- Purpose: plain pivot for one side of a small robot's nodding head. The other side hangs on a servo.
- Datum: the side face of the head's tongue, outward positive, in mm.
- Tongue: nylon, with a round seat 6.2 across and 3.5 deep, then a 3.4 through hole.
- Fixed cheek: nylon, from 0.5 to 5.5, with a reamed 8.0 bore.
- Screw: M3 cap screw, head 5.5 × 3, runs through the pivot and the tongue into the servo's shaft and turns with the head. Nothing may stand out beyond the cheek.
- Motion: 60° swing, slow, dry, indoors.
- Radial load: about 1 N normally, up to 70 N if the servo stalls against its stop.
- It must go in from outside after the head is in place.
- Yearly need: 100.

The pivot turns with the head and rubs in the nylon cheek, so I choose brass, which runs dry against nylon at this speed and turns cleanly. The journal is 7.94 mm in the 8.0 mm bore. At 70 N over roughly 4.6 mm of contact the pressure is about 2 MPa.

The journal is 5.5 mm long, which spans the 0.5 mm gap and the cheek and ends flush. A 6 × 3 mm spigot centres it in the tongue. The shoulder round the spigot bears on the tongue's face, so the screw clamps the bush to the head and leaves the cheek free.

The screw's head sinks into a counterbore 5.8 mm wide and 3 mm deep, which leaves a wall of about 1 mm. Below it the bore is 3.2 mm. Chamfers of 0.3 mm help it in from outside.

Spigot, journal and bore are turned in one chucking, so they run true; the counterbore follows in a collet.

CAD program (FreeCAD, mm):

```python
"""Pivot bush. The shoulder that bears on the tongue lies at z = 0, the spigot below it."""

import FreeCAD as App
import Part
from FreeCAD import Vector

CHEEK_T = 5
TONGUE_PLAY = 0.5
PIVOT_D, PIVOT_PLAY, PIVOT_SPIGOT, PIVOT_SINK = 8, 0.06, (6, 3), 3
PIVOT_BORE, PIVOT_HEAD_BORE, PIVOT_CHAMFER = 3.2, 5.8, 0.3

journal = CHEEK_T + TONGUE_PLAY
bush = Part.makeCylinder((PIVOT_D - PIVOT_PLAY) / 2, journal)
spigot = Part.makeCylinder(PIVOT_SPIGOT[0] / 2, PIVOT_SPIGOT[1], Vector(0, 0, -PIVOT_SPIGOT[1]))
bush = bush.fuse(spigot).removeSplitter()

# every rim but the inner corner between spigot and shoulder
rims = [
    e for e in bush.Edges
    if isinstance(e.Curve, Part.Circle)
    and not (abs(e.CenterOfMass.z) < 1e-3 and abs(e.Curve.Radius - PIVOT_SPIGOT[0] / 2) < 1e-3)
]
bush = bush.makeChamfer(PIVOT_CHAMFER, rims)

bore = Part.makeCylinder(PIVOT_BORE / 2, journal + PIVOT_SPIGOT[1] + 2, Vector(0, 0, -PIVOT_SPIGOT[1] - 1))
head_bore = Part.makeCylinder(PIVOT_HEAD_BORE / 2, PIVOT_SINK + 1, Vector(0, 0, journal - PIVOT_SINK))

result = bush.cut(bore).cut(head_bore)
Part.show(result)
```
